- Joins a driven axle to the hinge of a 1.7 g climbing robot. Ten a year.
- Datum: axle's centre; x to the hinge, y across, z off the surface.
- Axle: two bearings 1.5 × 0.6, outer faces at y ±3.2. Bevel gears, 3 across, reach x and y 1.8; one has a 1 mm boss to y 2.4, with a 0.2 shim between it and the bearing, and enters from the end.
- Drive on x: gearbox 2 across, x 2.05 to 7.4; flange at x 6.8 on a 0.2 shim; M1 × 3 screw at z 2.6; motor 3.6 across, to x 10; tail 1.25 across, to 11.6. Removable downward. It runs 4 s in any 30 s, which keeps flange and screw under 45 °C in a room at 23 °C.
- Hinge: 0.48 shaft at x 16.5, z −0.25, between the rear link's cheeks, 4.8 apart; opens to 180° and folds to 28°, where the tongue's underside lands on a wedge between the rear link's rails, 1.3 from the shaft. The rear link has the same head and drive. At 180° toes on the cheeks, y 2.4 to 3.2, stop the hinge 0.65 above the shaft, reaching 2.2 from it.
- Free wheels on the shaft's ends: 7 across, y 3.4 to 5 on each side.
- Five 0.1 wires, held once.
- Bending: 0.85 N·mm at the axle, none at the hinge.

Ten a year in such a shape means printing. I use resin, which softens from 50 °C, and drill or ream the seats afterwards.

The head is a fork 4.2 wide inside, with a raised block for the screw, which forms its thread in a 0.85 hole. The gearbox sits in a 2.02 seat only 1.1 long. Behind it a channel opens downward, so with its screw and shim out and its bevel gear unglued, the drive slides back 1.2 and drops out. A slot in one cheek lets the gear's boss in.

Two rails, each 1.3 wide and 2 deep, pass the motor in a 3.8 pocket. Their section modulus is 1.7 mm³, so 0.85 N·mm gives 0.5 MPa.

They meet in a tongue 4.4 wide, with 0.2 of play to each cheek and a 0.55 hole in which the shaft runs dry. Ledges 5.8 across take the toes, which lap them by 0.5. A small cleat with round jaws takes the wires without a sharp edge. Its slot is 0.4 wide and doesn't grip them: soft silicone in it holds them.

The part in build123d (millimetres):

```python
"""Front link."""

from build123d import *

LINK_LENGTH = 16.5
PIVOT_DROP = 0.25  # under the drive's axis, which keeps the two motors 0.4 apart at full fold
LINK_WIDTH = 6.4
LINK_DEPTH = 3
FRONT_RAIL_DEPTH = 2
POCKET_WIDTH = 3.8  # between the rails
FORK_WIDTH, GEAR_POCKET_END = 4.2, 2.1  # room for the bevel pair, wherever its shims set it
BLOCK_START, BLOCK_END = 3.2, 6.8
BLOCK_TOP = 3.6
BLOCK_WIDTH = 5.4
BLOCK_EDGE, BLOCK_BLEND = 0.2, 0.45  # round its top, and along its foot
FRONT_HEAD_CHAMFER = 0.5  # where the front link steps up to its rails
LEAD_IN = 0.1  # at the mouths of bores and seats
GEARBOX_BORE = 2.02  # reamed
BEARING_SHOULDER_D = 1.25  # clears the inner ring and the boss that stops on it
SEAT_END = 3.2
SEAT_SLOT = 0.7  # passes the output shaft
CHANNEL_WIDTH = 2.3  # passes the gearbox
MOTOR_POCKET_END, POCKET_CORNER = 11.4, 0.4
TAIL_SLOT_END, TAIL_SLOT_WIDTH = 13.2, 1.7
CLEAT_X, CLEAT_R = 11.9, 0.45
CLEAT_Y, CLEAT_WIDTH, CLEAT_SLOT = -1.6, 1.4, 0.4
CLEAT_JAW_R = 1
TONGUE_WIDTH = 4.4
LAP_LENGTH = 2.4
SHOULDER_LENGTH = 1  # the rails reach their full width only beyond the free tyres' thickest part
KNUCKLE_R = 1
KNUCKLE_ROOM = 1.3  # from the pivot to the rear link's wedge; the wires leave over this gap, which never closes
LAP_CORNER = 0.5
LEDGE_TIP = 1.7
STOP_HEIGHT = 0.65  # above the pivot
LEDGE_WIDTH = 5.8  # over both ledges; with the tongue against either cheek, they stay 0.3 clear of the free wheels
PIVOT_HOLE = 0.55  # the shaft runs dry in the tongue and in both cheeks
BEARING_WIDTH = 0.6
LINK_SEAT_D = 1.52
SHIM = 0.2
SCREW_HEIGHT = 2.6  # the screw's head passes 0.2 over the motor's top piezo plate, whose face lies at z 1.6; the solder on it sits aside
SCREW_PILOT = 0.85
HALF_DEPTH = LINK_DEPTH / 2
FRONT_RAIL_UNDERSIDE = HALF_DEPTH - FRONT_RAIL_DEPTH
BEARING_Y = LINK_WIDTH / 2 - BEARING_WIDTH
SHIM_X = BLOCK_END - SHIM
SIDES = (-1, 1)


def both_sides(y, x=0, z=0):
    """A link's two side faces, at the axle or at x and z."""
    return [Plane((x, side * y, z), x_dir=(1, 0, 0), z_dir=(0, side, 0)) for side in SIDES]


def link_head():
    """What both links share: the fork for the axle, the gearbox's seat and the raised block for the screw."""
    with BuildPart() as head:
        with BuildSketch(Plane.XZ):
            Circle(HALF_DEPTH)
            Rectangle(BLOCK_END, LINK_DEPTH, align=(Align.MIN, Align.CENTER))
        extrude(amount=LINK_WIDTH / 2, both=True)
        with BuildSketch(Plane.YZ.offset(BLOCK_START)) as block:
            Rectangle(LINK_WIDTH, LINK_DEPTH)
            Rectangle(BLOCK_WIDTH, BLOCK_TOP, align=(Align.CENTER, Align.MIN))
            fillet(block.vertices().group_by(Axis.Y)[1].sort_by(Axis.X)[1:-1], BLOCK_BLEND)
        extrude(amount=BLOCK_END - BLOCK_START)
        fillet(head.edges().group_by(Axis.Z)[-1], BLOCK_EDGE)
        with Locations((GEAR_POCKET_END, 0, 0)):
            Box(LINK_LENGTH, FORK_WIDTH, LINK_DEPTH, align=(Align.MAX, Align.CENTER, Align.CENTER), mode=Mode.SUBTRACT)
        # The gearbox's seat holds it next to the bevel gear; behind the seat a channel opens downward
        with BuildSketch(Plane.YZ.offset(SEAT_END)):
            Circle(CHANNEL_WIDTH / 2)
            Rectangle(CHANNEL_WIDTH, LINK_DEPTH, align=(Align.CENTER, Align.MAX))
        extrude(amount=BLOCK_END - SEAT_END, mode=Mode.SUBTRACT)
        with Locations(Plane.YZ.offset(SEAT_END)):
            CounterSinkHole(GEARBOX_BORE / 2, GEARBOX_BORE / 2 + LEAD_IN, SEAT_END - GEAR_POCKET_END, 90)
            Box(SEAT_SLOT, LINK_DEPTH, SEAT_END - GEAR_POCKET_END, align=(Align.CENTER, Align.MAX, Align.MAX), mode=Mode.SUBTRACT)
        # A recess in the block's rear face takes the drive's shim
        with Locations((SHIM_X, 0, 0)):
            Box(SHIM, POCKET_WIDTH, 2 * BLOCK_TOP, align=(Align.MIN, Align.CENTER, Align.CENTER), mode=Mode.SUBTRACT)
        with Locations(Plane.YZ.offset(SHIM_X) * Pos(0, SCREW_HEIGHT)):
            CounterSinkHole(SCREW_PILOT / 2, SCREW_PILOT / 2 + LEAD_IN, BLOCK_END - BLOCK_START, 90)
        # Seats for two ball bearings 0.5 x 1.5 x 0.6
        with Locations(*both_sides(LINK_WIDTH / 2)):
            CounterBoreHole(BEARING_SHOULDER_D / 2, LINK_SEAT_D / 2, BEARING_WIDTH, (LINK_WIDTH - FORK_WIDTH) / 2)
            CounterSinkHole(LINK_SEAT_D / 2, LINK_SEAT_D / 2 + LEAD_IN, BEARING_WIDTH, 90)
        # The axle gear's boss slides in along a slot in one cheek, which cradles it until the axle is in
        Box(LINK_DEPTH, BEARING_Y, BEARING_SHOULDER_D, align=(Align.MAX, Align.MIN, Align.CENTER), mode=Mode.SUBTRACT)
    return head.part


def motor_room():
    """The opening between a link's rails, in plan: a pocket for the motor and a slot for the rotor's tail."""
    with BuildSketch() as room:
        Rectangle(MOTOR_POCKET_END, POCKET_WIDTH, align=(Align.MIN, Align.CENTER))
        fillet(room.vertices().group_by(Axis.X)[-1], POCKET_CORNER)
        with Locations((TAIL_SLOT_END / 2, 0)):
            SlotOverall(TAIL_SLOT_END, TAIL_SLOT_WIDTH)
    return room.sketch


def cleat():
    with BuildPart() as fork:
        with Locations((CLEAT_X, CLEAT_Y, HALF_DEPTH)):
            Cylinder(CLEAT_R, CLEAT_WIDTH, rotation=(90, 0, 0))
        with BuildSketch(Plane.XY.offset(HALF_DEPTH)):
            with Locations(*[(CLEAT_X, CLEAT_Y + side * (CLEAT_SLOT / 2 + CLEAT_JAW_R)) for side in SIDES]):
                Circle(CLEAT_JAW_R)
        extrude(amount=LINK_DEPTH, mode=Mode.INTERSECT)
    return fork.part


with BuildPart() as link:
    # Two slim rails meet in a tongue with a knuckle
    with BuildSketch(Plane.XZ) as side:
        with Locations((BLOCK_END, FRONT_RAIL_UNDERSIDE)):
            Rectangle(LINK_LENGTH - BLOCK_END, FRONT_RAIL_DEPTH, align=Align.MIN)
        fillet(side.vertices().group_by(Axis.X)[-1].sort_by(Axis.Y)[-1], LAP_CORNER)
        with Locations((LINK_LENGTH, -PIVOT_DROP)):
            Circle(KNUCKLE_R)
    extrude(amount=LINK_WIDTH / 2, both=True)
    # The tongue is narrower than the rails, and has a ledge on each side for the rear link's toes
    root, end = LINK_LENGTH - LAP_LENGTH, LINK_LENGTH + KNUCKLE_ROOM
    with BuildSketch():
        Polygon((BLOCK_END, 0), (end, 0), (end, TONGUE_WIDTH / 2), (root, TONGUE_WIDTH / 2), (root - SHOULDER_LENGTH, LINK_WIDTH / 2), (BLOCK_END, LINK_WIDTH / 2), align=None)
        mirror(about=Plane.XZ)
        add(motor_room(), mode=Mode.SUBTRACT)
    extrude(amount=LINK_DEPTH, both=True, mode=Mode.INTERSECT)
    with BuildSketch(Plane.XY.offset(FRONT_RAIL_UNDERSIDE)):
        with Locations((root - SHOULDER_LENGTH, 0)):
            Rectangle(LAP_LENGTH + SHOULDER_LENGTH - LEDGE_TIP, LEDGE_WIDTH, align=(Align.MIN, Align.CENTER))
        add(motor_room(), mode=Mode.SUBTRACT)
    extrude(amount=STOP_HEIGHT - PIVOT_DROP - FRONT_RAIL_UNDERSIDE)
    with Locations(*both_sides(TONGUE_WIDTH / 2, LINK_LENGTH, -PIVOT_DROP)):
        CounterSinkHole(PIVOT_HOLE / 2, PIVOT_HOLE / 2 + LEAD_IN, TONGUE_WIDTH / 2, 90)
    add([link_head(), cleat()])
    chamfer(link.edges().filter_by(Axis.Y).group_by(Axis.Z)[0].group_by(Axis.X)[-1], FRONT_HEAD_CHAMFER)

result = link.part
```
